Between a robot's drive wheel and its side panel there is an open gap that shows the works and lets fingers in. It needs a trim piece on each side. Datums: the wheel's axle, and the body's side face.

- Wheel: 180 mm across, from flush with the side face to 43 mm inside it. It moves 7 mm up and down.
- Panel and cover: a round opening of at least 114.25 mm radius. Below the axle its edges run straight down, to 115 mm ahead and behind at the deck, so that the panels can be lowered over the piece. The edges lean back from the side face, at the top by about 12 mm on the front cover and 17 mm on the rear one.
- Base: its deck lies 35 mm below the axle. Its side leans in by 1.5° toward the deck, starting from the side face 70 mm below the axle. In it is a recess 2 mm deep and 228 mm wide, with M4 threads 98.5 mm ahead and behind, 46 mm below the axle.
- The piece may not stand out beyond the side face.
- It is kicked and brushed by passing feet. 4,000 a year.

The piece is an arch, moulded in ABS, with its open side inward so that it leaves the mould in one straight pull. Its walls have about 1° of draft for that.

The face is a band from 91 to 114 mm radius, flush with the body's side. Its edges are rounded, by 2.5 mm outside and 1 mm inside, so about 19 mm of it is flat. The inner wall stands 13 mm off the wheel, and still about 6 mm when the wheel is at the end of its travel. It runs 41 mm deep, nearly the wheel's full width, and hides the works. But a 13 mm gap would let a finger in beside the turning wheel. So the face reaches in past the wall, to 91 mm radius. That leaves 1 mm round the wheel, and 8 mm above it when it hangs lowest. The wheel still comes off through the opening, but on a raised robot it must first be propped up level with it: hanging lowest, it catches 3 mm behind the face's lower ends. The face is 1.5 mm thick at this edge, and from 94 mm radius on it thickens to 3 mm at the wall, to stand a foot. The tread, which starts 3 mm inside the side face, passes 1.5 mm behind it, and the wheel's flush cap, of 81 mm radius, stays 91 - 81 - 7 = 3 mm clear of its edge. Behind the face the wheel side of the inner wall can leave the mould only inward, so it is drafted that way.

The outer lip is 20 mm deep, so it closes the gap behind the panel's leaning edge. Below the axle a round arch would curve in while the panel's edge runs straight down, and leave up to 6.6 mm open at the deck. So face and lip go straight down from the axle to the deck, 114 mm ahead and behind, which leaves 1 mm there.

Below the deck there is room only in the 2 mm recess. There both walls stop and the face alone goes on down, to 56 mm below the axle. It narrows there to 112 mm ahead and behind, which leaves 2 mm at each end of the recess. One M4 screw through each foot holds the arch, but the feet alone wouldn't stand a kick. A push at the top has a lever of 149 mm to the deck, where each foot has its full thickness over only about 19 x 2.9 mm: 27 mm³ of section modulus. At 40 MPa, ABS would yield there at 2 x 27 x 40 / 149 = 14.5 N.

So each end of the inner wall has a sole that stands on the deck and points away from the wheel, with a second M4 screw 30 mm inside the side face. The screw sits 110 mm ahead and behind, where a key reaches it from above before the panels go on. The sole is 4 mm thick at the screw and 38 mm deep, and ends at 117 mm, short of the wheel rocker's bearing block at 120 mm. A kick at the top presses the soles' inner ends on the deck, and the foot screws, 36 mm further out, hold the face down. At 100 N each of them holds 100 x 149 / 2 / 36 = 207 N, and the wall of its hole, 4 x 2.6 mm, bears 20 MPa, half of what ABS stands.

The screw's hole in the sole is a slot that is open at the sole's inner end, so that the arch still leaves the mould in one straight pull. For the same reason the sole's underside has 0.5° of draft. That leaves 0.2 mm under it at the screw, which draws it down.

The base's designer is asked for an M4 thread, 12 mm deep, under each of these screws, in a boss 13 mm across that ends level with the deck.

The model, in CadQuery:

```python
"""Wheel arch."""

from math import radians, tan
import cadquery as cq

BOTH = (1, -1)
BASE_Z = 20
DECK_Z = 55
CAST_DRAFT = 1.5
SKIN = 3
ARCH_IN, ARCH_OUT, ARCH_FOOT_Z = 103, 114, 34
ARCH_LINER, ARCH_LIP, ARCH_SEAT, ARCH_FIX = 41, 20, 2, (98.5, 44)
ARCH_REACH, ARCH_EDGE_T, ARCH_FOOT_X = (91, 94), 1.5, 112  # the face is thin between these radii, where the tread passes behind it
SOLE_T, SOLE_X, SOLE_IN, SOLE_FIX, SOLE_DRAFT = 4.5, 117, 38, (110, 30), 0.5
WHEEL_R = 90
AXLE_Z = WHEEL_R


def slope(angle):
    return tan(radians(angle))


FAR = 600


def outline(corners):
    """A face through the corners."""
    return cq.Sketch().polygon([*corners, corners[0]])


def rim_inset(z):
    """How far the base's drafted side lies inside the body's side face at this height above the floor, which is AXLE_Z below the axle."""
    return (z - BASE_Z) * slope(CAST_DRAFT)


def arch_feet():
    """What the arch gives up (y, z), so that it stands on the deck and only its face goes on down into its seat in the base's rim."""
    top, foot = DECK_Z - AXLE_Z, ARCH_FOOT_Z - AXLE_Z
    corners = [
        (top + FAR * slope(SOLE_DRAFT), -FAR),
        (top, -ARCH_SEAT - rim_inset(DECK_Z)),
        (foot, -ARCH_SEAT - rim_inset(ARCH_FOOT_Z)),
        (foot, 1),
        (-FAR, 1),
        (-FAR, -FAR),
    ]
    return cq.Workplane("YZ").polyline(corners).close().extrude(FAR, both=True)


def lip_section(inner):
    """The face from inner outward, with the lip behind its edge (x, z)."""
    section = outline([
        (inner, 0),
        (ARCH_OUT - ARCH_LIP * slope(1), 0),
        (ARCH_OUT, -ARCH_LIP),
        (ARCH_OUT - 2.5, -ARCH_LIP),
        (ARCH_OUT - SKIN, -SKIN),
        (inner, -SKIN),
    ])
    return section.vertices(cq.selectors.NearestToPointSelector((ARCH_OUT, 0, 0))).fillet(2.5).reset()


def wall_section():
    """The face's reach in front of the tread, and the inner wall, drafted on both sides toward its inner end (r, z)."""
    (edge, thin), outer = ARCH_REACH, ARCH_OUT - 4
    section = outline([
        (edge, 0),
        (outer, 0),
        (outer, -SKIN),
        (ARCH_IN + SKIN + 0.3, -SKIN),
        (ARCH_IN + 2.5, -ARCH_LINER),
        (ARCH_IN + ARCH_LINER * slope(1), -ARCH_LINER),
        (ARCH_IN, -SKIN),
        (thin, -ARCH_EDGE_T),
        (edge, -ARCH_EDGE_T),
    ])
    return section.vertices(cq.selectors.NearestToPointSelector((edge, 0, 0))).fillet(1).reset()


def sole_slot(deck):
    """The slot for a sole's screw (x, z), open and widening toward the sole's inner end."""
    x = SOLE_FIX[0]
    r, end = 2.25, 2.25 - SOLE_FIX[1]
    wide = r + FAR * slope(1)
    return (
        cq.Workplane("XZ", origin=(0, deck + 10, 0))
        .polyline([(x - r, end), (x + r, end), (x + wide, -FAR), (x - wide, -FAR)])
        .close()
        .extrude(15)
        .edges("|Y")
        .fillet(2)
    )


def make_wheel_arch():
    """About the axle, z outward from the side of the body."""
    deck = DECK_Z - AXLE_Z
    sole_in = ARCH_IN - 4
    soles = (
        cq.Workplane("YX", origin=(0, 0, -SKIN / 2))
        .pushPoints([(deck + (SOLE_T - 5) / 2, k * (sole_in + SOLE_X) / 2) for k in BOTH])
        .rect(SOLE_T + 5, SOLE_X - sole_in)
        .extrude(SOLE_IN - SKIN / 2, taper=SOLE_DRAFT)
    )
    # room for the panel's foot
    room = (
        cq.Workplane("XY")
        .pushPoints([(k * (ARCH_OUT - 1 + FAR / 2), -FAR / 2) for k in BOTH])
        .rect(FAR, FAR)
        .extrude(-ARCH_LIP)
    )
    # straight down from the axle
    leg = cq.Workplane("XZ").placeSketch(lip_section(WHEEL_R + 3)).extrude(AXLE_Z)
    # round above the axle
    bow = cq.Workplane("XZ").placeSketch(lip_section(ARCH_IN + 2)).revolve(180, (0, 0, 0), (0, 1, 0))
    wall = cq.Workplane("XZ").placeSketch(wall_section()).revolve(360, (0, 0, 0), (0, 1, 0))

    arch = soles.cut(room).union(leg).union(leg.mirror("YZ")).union(bow).union(wall)
    arch = arch.cut(arch_feet())

    beside_feet = (
        cq.Workplane("XY")
        .pushPoints([(k * (ARCH_FOOT_X + FAR / 2), deck - FAR / 2) for k in BOTH])
        .rect(FAR, FAR)
        .extrude(FAR, both=True)
    )
    slot = sole_slot(deck)
    holes = (
        cq.Workplane("XY")
        .pushPoints([(k * ARCH_FIX[0], ARCH_FIX[1] - AXLE_Z) for k in BOTH])
        .circle(4.5 / 2)
        .extrude(-SKIN)
    )
    return arch.cut(beside_feet).cut(slot).cut(slot.mirror("YZ")).cut(holes)


result = make_wheel_arch()
```
